This part carries a servo's gears above its motor. Datum: the case's top face, z = 0; x from the case's middle, everything on the centre line.

- Case opening: 16.2 mm bore at x -11.1, joined to a 17.4 mm wide pocket ending at x 18.85. M2 threads at ±17.4, ±7.3.
- Below, with faces at z -0.8: motor at x -11.1, boss 5.5 mm, its 4.9 mm pinion reaching z 2.7, two M1.6 threads at y ±6; potentiometer, 10.5 mm square and 5.5 mm high, at x 10.2, with a 4.5 mm bush 3.5 mm long and a 3 mm shaft reaching z 11, held by the head of a 1.7 x 5 mm screw beside it.
- Pins of 1.5 mm: at x -1.2, foot at z -4.1, with a 3.5 x 1.8 mm bush ending at z 1.5; at x -10.5, foot at z 4.3.
- A 16.1 mm wheel round the first pin, z 1.5 to 2.3.
- A hollow gear round the second, 8.8 mm inside, resting at z 6.7.
- A 6 x 10 x 2.5 mm bearing at x 10.2, underside z 4.9.
- A top cover, which holds the pins' upper ends. It fits round this part's outline with 0.03 mm of play a side and stands on its corners at z 2.5, where the M2 screws pass through. A 0.7 mm O-ring lies round the plate.

Loads: 110 N, 50 N and 250 N on first pin, second pin and bearing. Gear centres may close by 0.055 mm. Up to 95 °C; 20,000 a year.

The second pin stands almost over the motor's pinion, so it needs a bridge. I raise an 8.3 mm hood with a 1.2 mm roof over the pinion and put a 3.6 mm boss on it. At the boss's foot, 50 N x 2.4 mm gives about 27 MPa.

Hood and bearing post are cut back 0.25 mm clear of the 16.1 mm wheel, which can then slide in from the side. The first pin gets a 5.6 mm boss below the plate, deep enough to hold its foot.

PA6-GF30, injection moulded, suits these shapes at 20,000 a year. I don't trust shrinkage with 0.055 mm, so outline, bearing post and pin seats are milled afterwards in one set-up. The hood hides the bore for the motor's boss from the cutter, so that bore stays as moulded and the part is located on it for the milling. The plate is 1.2 mm thick. A spigot and skirt press into the case with 0.06 mm of interference, and two ribs stop the potentiometer turning.

CAD program (build123d, mm):

```python
"""Gear deck."""

from build123d import *

CASE_L = 40.7
CASE_W = 20.4
BASE_H = 5.4
CASE_H = 17.4
CASE_TOP = BASE_H + CASE_H
WALL = 1.5
POCKET_BACK, POCKET_R = -6.5, 3.0  # room for potentiometer and wires
POCKET_CORNER = 5.25  # the corners stay solid for the screws
SCREW_X, SCREW_Y = 17.4, 7.3
SCREW_CLEAR = 2.2
DRAFT = 0.6
RIB = 0.9
BACKLASH = 0.02
MOTOR_PINION = (0.3, 14, 0.2, 0.05)  # thinned more, for the motor's float in its pilot
FIRST_WHEEL = (0.3, 52, -0.2, BACKLASH)
FIRST_PINION, SECOND_WHEEL = (0.3, 11, 0.3, BACKLASH), (0.3, 51, -0.3, BACKLASH)
SECOND_PINION, THIRD_WHEEL = FIRST_PINION, SECOND_WHEEL
THIRD_PINION = (0.4, 15, 0.2, BACKLASH)
OUTPUT_WHEEL = (0.4, 42, -0.2, BACKLASH)
STAGES = [(MOTOR_PINION, FIRST_WHEEL), (FIRST_PINION, SECOND_WHEEL), (SECOND_PINION, THIRD_WHEEL), (THIRD_PINION, OUTPUT_WHEEL)]
CENTRES = [pinion[0] * (pinion[1] + wheel[1]) / 2 for pinion, wheel in STAGES]
OUTPUT_X = 10.2
MIDDLE_X = OUTPUT_X - CENTRES[3]
END_X = MIDDLE_X - CENTRES[2]
MOTOR_X = MIDDLE_X - CENTRES[0]
PIN_D = 1.5
MIDDLE_PIN_L, MIDDLE_PIN_TOP = 18, 36.7  # its foot stands 5.6 deep in the deck; it bends to 300 MPa at the rated torque, and to 850 or 1000 at stall on 7.4 or 8.4 V
END_PIN_L, END_PIN_TOP = 10, 37.1
BUSH_D = 3.5
BUSH_L = 1.8
SPIGOT_PRESS = 0.06
BUSH_SEAT_D = 0.99 * BUSH_D  # nylon bears 1 % of stretch
EDGE, LEAD_IN, FILLET = 0.1, 0.3, 0.4
FIRST_Z = 24.3
SECOND_Z = 25.7
DRUM_H = 5.4
DRUM_WEB = 1.6
SECOND_PINION_Z = SECOND_Z + DRUM_H - DRUM_WEB
OUTPUT_Z = 27.6
BEARING_BORE = 6
BEARING_W = 2.5
BEARING_PLAY = 0.01  # the bearing slides onto its post by hand
JOURNAL_D = BEARING_BORE - BEARING_PLAY
RECESS_H = 2.6
LOWER_BEARING_Z = OUTPUT_Z + RECESS_H - BEARING_W
DECK_L, DECK_W, DECK_R, DECK_T, DECK_EDGE = 38.5, 18.2, 1.5, 1.2, 0.2
POST_TOP, POST_X, POST_Y, POST_R = 2.5, 14.3, 4.1, 0.5
WELL_D, WELL_DEPTH = 16.8, 0.3  # under the first wheel
WELL_L, MIDDLE_BOSS_D, PIN_FLOOR = 15.4, 5.6, 1.0  # the boss carries the middle pin and its bush
PILOT_PLAY = 0.04  # round the motor's boss
END_POST_CLEAR_D, OUTPUT_POST_CLEAR_D = 16.8, 15.0
SPIGOT_H, SKIRT_H, SKIRT_FROM = 0.8, 2.8, -2.0
HOOD_D, HOOD_ROOM, HOOD_TOP, PIN_BOSS_D = 8.3, 3.1, 4.3, 3.6  # bridges the motor's pinion
FOOT_D, FOOT_TOP, SHOULDER_D = 8.6, 3.6, 7.0  # post of the lower bearing
GEAR_ROOM = 0.25
MOTOR_D = 16
MOTOR_BORE = MOTOR_D + 0.2
MOTOR_BOSS_D = 5.5
MOTOR_SCREW_D = 1.6
MOTOR_HEAD_D = 3.0
MOTOR_SCREW_Y = 6
MOTOR_Z = CASE_TOP - SPIGOT_H
POT_W, POT_H, POT_BUSH_D, POT_BUSH_H, POT_SHAFT_D = 10.5, 5.5, 4.5, 3.5, 3
POT_SCREW_L = 5
POT_BOSS_D = 3.5
POT_PILOT = 1.45
POT_PLAY = 0.2  # the boss stands so far from the body and ends so far short, so that the head always bears on the body
POT_SCREW_X = OUTPUT_X - (POT_W + POT_BOSS_D) / 2 - POT_PLAY
SCREW_PLACES = [(sx * SCREW_X, sy * SCREW_Y) for sx in (-1, 1) for sy in (-1, 1)]
MOTOR_SCREW_PLACES = [(MOTOR_X, side * MOTOR_SCREW_Y) for side in (-1, 1)]
UP = (Align.CENTER, Align.CENTER, Align.MIN)
RIGHT, LEFT = (Align.MIN, Align.CENTER), (Align.MAX, Align.CENTER)


def tip_d(gear):
    module, teeth, shift, _ = gear
    return module * (teeth + 2 + 2 * shift)


def pocket_outline(inset=0.0):
    """The room beside the motor in the middle case."""
    with BuildSketch(mode=Mode.PRIVATE) as outline:
        with Locations((POCKET_BACK, 0)):
            Rectangle(CASE_L / 2 - WALL - POCKET_BACK, CASE_W - 2 * WALL, align=RIGHT)
        chamfer(outline.vertices().group_by(Axis.X)[-1], POCKET_CORNER)
        fillet(outline.vertices(), POCKET_R)
        if inset:
            offset(amount=-inset)
    return outline.sketch


def cavity_outline(inset=0.0):
    """The pocket and the motor's bore as one opening."""
    with BuildSketch(mode=Mode.PRIVATE) as outline:
        add(pocket_outline(inset))
        with Locations((MOTOR_X, 0)):
            Circle(MOTOR_BORE / 2 - inset)
    return outline.sketch


def deck_outline(grow=0.0):
    with BuildSketch(mode=Mode.PRIVATE) as outline:
        RectangleRounded(DECK_L + 2 * grow, DECK_W + 2 * grow, DECK_R + grow)
    return outline.sketch


def level(z):
    return Plane.XY.offset(z)


def deck_core_pins():
    """What the deck leaves free from below: the room of the motor's pinion, and the potentiometer's bores."""
    with BuildPart(mode=Mode.PRIVATE) as pins:
        for radius, rise, taper in (((MOTOR_BOSS_D + PILOT_PLAY) / 2, -DECK_T - SPIGOT_H, 0), (tip_d(MOTOR_PINION) / 2 + GEAR_ROOM, HOOD_ROOM - DECK_T, DRAFT)):
            with BuildSketch(level(DECK_T)), Locations((MOTOR_X, 0)):
                Circle(radius)
                Rectangle(MIDDLE_X - MOTOR_X - tip_d(FIRST_WHEEL) / 2, 2 * radius, align=RIGHT)
            extrude(amount=rise, taper=taper)
        with Locations((OUTPUT_X, 0, -SPIGOT_H)):
            Cylinder(POT_BUSH_D / 2 + 0.03, POT_BUSH_H + 0.2, align=UP)
        with BuildSketch(level(POT_BUSH_H + 0.2 - SPIGOT_H)), Locations((OUTPUT_X, 0)):
            Circle(POT_SHAFT_D / 2 + 0.2)
        extrude(amount=LOWER_BEARING_Z + BEARING_W - MOTOR_Z - POT_BUSH_H - 0.2, taper=DRAFT)
    return pins.part


SHOULDER_Z, BUSH_FOOT = LOWER_BEARING_Z - CASE_TOP, FIRST_Z - BUSH_L - CASE_TOP
MIDDLE_PIN_FOOT, END_PIN_FOOT = MIDDLE_PIN_TOP - MIDDLE_PIN_L - CASE_TOP, END_PIN_TOP - END_PIN_L - CASE_TOP
PIN_BOSS_TOP = SECOND_PINION_Z - CASE_TOP

with BuildPart() as deck:
    extrude(deck_outline(), amount=DECK_T)
    chamfer(deck.edges().group_by(Axis.Z)[-1], DECK_EDGE)

    # Hood over the motor's pinion and post of the lower bearing, both cut back so that the first wheel slides in between
    with BuildSketch(level(DECK_T)):
        with Locations((END_X, 0)):
            Circle(HOOD_D / 2)
        with Locations((MIDDLE_X, 0)):
            Rectangle(tip_d(FIRST_WHEEL) + 2 * GEAR_ROOM, DECK_W, mode=Mode.SUBTRACT)
    extrude(amount=HOOD_TOP - DECK_T, taper=DRAFT)
    for diameter, bottom, top in ((FOOT_D, DECK_T, FOOT_TOP), (SHOULDER_D, FOOT_TOP, SHOULDER_Z)):
        with BuildSketch(level(bottom)):
            with Locations((OUTPUT_X, 0)):
                Circle(diameter / 2)
            with Locations((MIDDLE_X, 0)):
                Rectangle(tip_d(FIRST_WHEEL) + 2 * GEAR_ROOM, DECK_W, mode=Mode.SUBTRACT)
        extrude(amount=top - bottom)
    face = deck.faces().filter_by(Plane.XY).group_by(Axis.Z)[1][0]
    fillet([edge for foot in face.inner_wires() for edge in foot.edges()], FILLET)
    with BuildSketch(level(HOOD_ROOM)), Locations((END_X, 0)):
        Circle(PIN_BOSS_D / 2)
    extrude(amount=PIN_BOSS_TOP - HOOD_ROOM, taper=DRAFT)
    with Locations((OUTPUT_X, 0, SHOULDER_Z)):
        Cylinder(JOURNAL_D / 2, BEARING_W, align=UP)
    chamfer(deck.edges().group_by(Axis.Z)[-1], LEAD_IN)

    # Shallow well under the first wheel, which keeps the grease
    with BuildSketch(level(DECK_T)), Locations((MIDDLE_X, 0)):
        Circle(WELL_D / 2)
        Rectangle(WELL_L, WELL_D + 1, mode=Mode.INTERSECT)
        Circle(MIDDLE_BOSS_D / 2, mode=Mode.SUBTRACT)
    extrude(amount=-WELL_DEPTH, mode=Mode.SUBTRACT)

    # Corner posts with rounded ends, which lead the top cover in and bear its columns
    with BuildSketch(level(DECK_T - DECK_EDGE)) as posts:
        add(deck_outline())
        Rectangle(2 * POST_X, DECK_W, mode=Mode.SUBTRACT)
        Rectangle(DECK_L, 2 * POST_Y, align=LEFT, mode=Mode.SUBTRACT)
        with Locations((END_X, 0)):
            Circle(END_POST_CLEAR_D / 2, mode=Mode.SUBTRACT)
        with Locations((OUTPUT_X, 0)):
            Circle(OUTPUT_POST_CLEAR_D / 2, mode=Mode.SUBTRACT)
        fillet([v for v in posts.vertices() if abs(v.X) < SCREW_X or abs(v.Y) < SCREW_Y], POST_R)
    extrude(amount=POST_TOP - DECK_T + DECK_EDGE)
    chamfer(deck.edges().filter_by_position(Axis.Z, POST_TOP - EDGE / 10, POST_TOP + EDGE / 10).filter_by(lambda e: e.bounding_box().size.Z < EDGE), DECK_EDGE)

    # Spigot and skirt that press into the middle case, and ribs that clock the potentiometer
    with BuildSketch():
        add(cavity_outline(-SPIGOT_PRESS / 2))
    extrude(amount=-SPIGOT_H)
    with BuildSketch(level(-SPIGOT_H)):
        add(pocket_outline(-SPIGOT_PRESS / 2))
        add(pocket_outline(RIB), mode=Mode.SUBTRACT)
        with Locations((SKIRT_FROM, 0)):
            Rectangle(CASE_L, CASE_W, align=LEFT, mode=Mode.SUBTRACT)
        with Locations((OUTPUT_X - POT_W / 2, 0)), GridLocations(0, POT_W + RIB + 0.1, 1, 2):
            Rectangle(0.7 * POT_W, RIB, align=RIGHT)
    extrude(amount=SPIGOT_H - SKIRT_H)
    chamfer(deck.edges().group_by(Axis.Z)[0], LEAD_IN)

    # Boss of the middle pin, cut back for the motor, and grown together with the boss of the potentiometer's screw
    with BuildSketch(level(-SPIGOT_H)):
        with Locations((MIDDLE_X, 0)):
            Circle(MIDDLE_BOSS_D / 2)
        with Locations((MOTOR_X + MOTOR_BORE / 2, 0)):
            Rectangle(MIDDLE_BOSS_D, MIDDLE_BOSS_D + 1, align=LEFT, mode=Mode.SUBTRACT)
    extrude(amount=MIDDLE_PIN_FOOT - PIN_FLOOR + SPIGOT_H, taper=DRAFT)
    with BuildSketch(level(-SPIGOT_H)), Locations((POT_SCREW_X, 0)):
        Circle(POT_BOSS_D / 2)
    extrude(amount=POT_PLAY - POT_H, taper=DRAFT)

    add(deck_core_pins(), mode=Mode.SUBTRACT)
    with Locations((POT_SCREW_X, 0, -SPIGOT_H - POT_H)):
        Cylinder(POT_PILOT / 2, POT_SCREW_L + 0.6, align=UP, mode=Mode.SUBTRACT)
    with Locations((MIDDLE_X, 0, BUSH_FOOT)):
        Cylinder(BUSH_SEAT_D / 2, BUSH_L, align=UP, mode=Mode.SUBTRACT)
    with Locations((MIDDLE_X, 0, MIDDLE_PIN_FOOT), (END_X, 0, END_PIN_FOOT)):
        Cylinder(PIN_D / 2, END_PIN_L, align=UP, mode=Mode.SUBTRACT)
    with Locations(level(DECK_T)), Locations(*MOTOR_SCREW_PLACES):
        CounterSinkHole(MOTOR_SCREW_D / 2 + 0.1, MOTOR_HEAD_D / 2, DECK_T + SPIGOT_H, 90)
    with Locations(level(POST_TOP)), Locations(*SCREW_PLACES):
        Hole(SCREW_CLEAR / 2, POST_TOP)

result = deck.part
```
